Please design the wheel that takes the motor's drive in a small servo, with a reduction of 5:1. It turns at up to 3,200 rpm and reverses constantly, so it should be easy to accelerate.

Heights are from the wheel's lower face. The motor pinion has 10 teeth, module 0.3, 20°, shift +0.35, and stands 9 mm away with its teeth from −1.0 to +1.2. The wheel sits on a steel pinion whose 12 teeth, module 0.3, shift +0.35, are turned down to 3.83 mm across from −0.2 to +1.0. They pass on 0.06 N·m at most.

On the side away from the motor, a 6 mm shaft stands 11 mm from the wheel's axis. Another gear turns overhead at +1.5. The room is greased. 100,000 a year.

A 5:1 step from 10 teeth means 50. The wheel takes a shift of −0.35, which cancels the pinion's and keeps the 9 mm centres. It measures 15.39 mm over the teeth and clears the 6 mm shaft by 0.3 mm.

Because it reverses at 3,200 rpm, inertia matters more than strength. The tooth load is only 0.06 / 0.0075 = 8 N. On a 1 mm face, with a form factor of about 3, that is 8 / (1 × 0.3) × 3 = 80 MPa. Aluminium 7075-T6 carries this easily at about a third of steel's density. A 1 mm thickness also leaves 0.5 mm under the gear above.

The bore is broached with 12 matching teeth, 3.8 mm across, so it presses on the pinion with 0.03 mm and the teeth take the torque. The blank is turned and the rim hobbed.

CAD program (CadQuery, mm):

```python
"""First wheel."""

import math
import cadquery as cq

STAGES = [(0.3, 10, 50, 0.35, 0.03), (0.3, 12, 48, 0.35, 0.03), (0.3, 12, 48, 0.3, 0.015), (0.4, 13, 42, 0.25, 0.015)]
PRESSURE_ANGLE = 20
PINIONS = [(module, teeth, shift, backlash) for module, teeth, _, shift, backlash in STAGES]
WHEELS = [(module, teeth, -shift, backlash) for module, _, teeth, shift, backlash in STAGES]
STUBS = {1: PINIONS[1], 2: PINIONS[2], 3: PINIONS[3], 4: (0.3, 26, 0, 0)}  # the teeth that carry each wheel
STUB_D = {1: 3.8, 2: 3.8, 3: 5.4, 4: 7.9}  # broached bore of each wheel, over its teeth
STUB_PILOT = {1: 3.1, 2: 3.1, 3: 4.5, 4: 7.1}
OUT_FACE = 4.2
WHEEL_T = {1: 1, 2: 1.7, 3: 2.5, 4: OUT_FACE}  # thickness at the bore


def polar(radius, angle):
    return radius * math.cos(angle), radius * math.sin(angle)


def tip_d(gear):
    module, teeth, shift, _ = gear
    return module * (teeth + 2 + 2 * shift)


def flank(gear, across=None):
    """Radius and half angle of a tooth at its root, where its involute starts, half way up and at its tip."""
    module, teeth, shift, backlash = gear
    alpha, pitch = math.radians(PRESSURE_ANGLE), module * teeth / 2
    base, root, tip = pitch * math.cos(alpha), pitch + module * (shift - 1.25), (across or tip_d(gear)) / 2
    thick = module * (math.pi / 2 + 2 * shift * math.tan(alpha)) - backlash

    def half(radius):
        roll = math.acos(min(base / radius, 1))
        return thick / (2 * pitch) + math.tan(alpha) - alpha - math.tan(roll) + roll

    start = max(base, root)
    return [(r, half(r)) for r in (root, start, (start + tip) / 2, tip)]


def toothed(gear, across=None):
    """Outline of an involute spur gear with a tooth on +x; across cuts the teeth down to that diameter."""
    root, start, middle, tip = flank(gear, across)
    step = 2 * math.pi / gear[1]
    outline = cq.Workplane("XY").moveTo(*polar(root[0], -root[1]))
    for at in (k * step for k in range(gear[1])):
        if start[0] > root[0]:
            outline = outline.lineTo(*polar(start[0], at - start[1]))
        outline = (
            outline
            .threePointArc(polar(middle[0], at - middle[1]), polar(tip[0], at - tip[1]))
            .threePointArc(polar(tip[0], at), polar(tip[0], at + tip[1]))
            .threePointArc(polar(middle[0], at + middle[1]), polar(start[0], at + start[1]))
        )
        if start[0] > root[0]:
            outline = outline.lineTo(*polar(root[0], at + root[1]))
        outline = outline.threePointArc(polar(root[0], at + step / 2), polar(root[0], at + step - root[1]))
    return outline.close()


def stub_bore(n):
    """The toothed bore of wheel n."""
    pilot = cq.Workplane("XY").circle(STUB_PILOT[n] / 2).extrude(WHEEL_T[n])
    return toothed(STUBS[n], STUB_D[n]).extrude(WHEEL_T[n]).union(pilot)


n = 1

result = toothed(WHEELS[n - 1]).extrude(WHEEL_T[n]).cut(stub_bore(n))
```
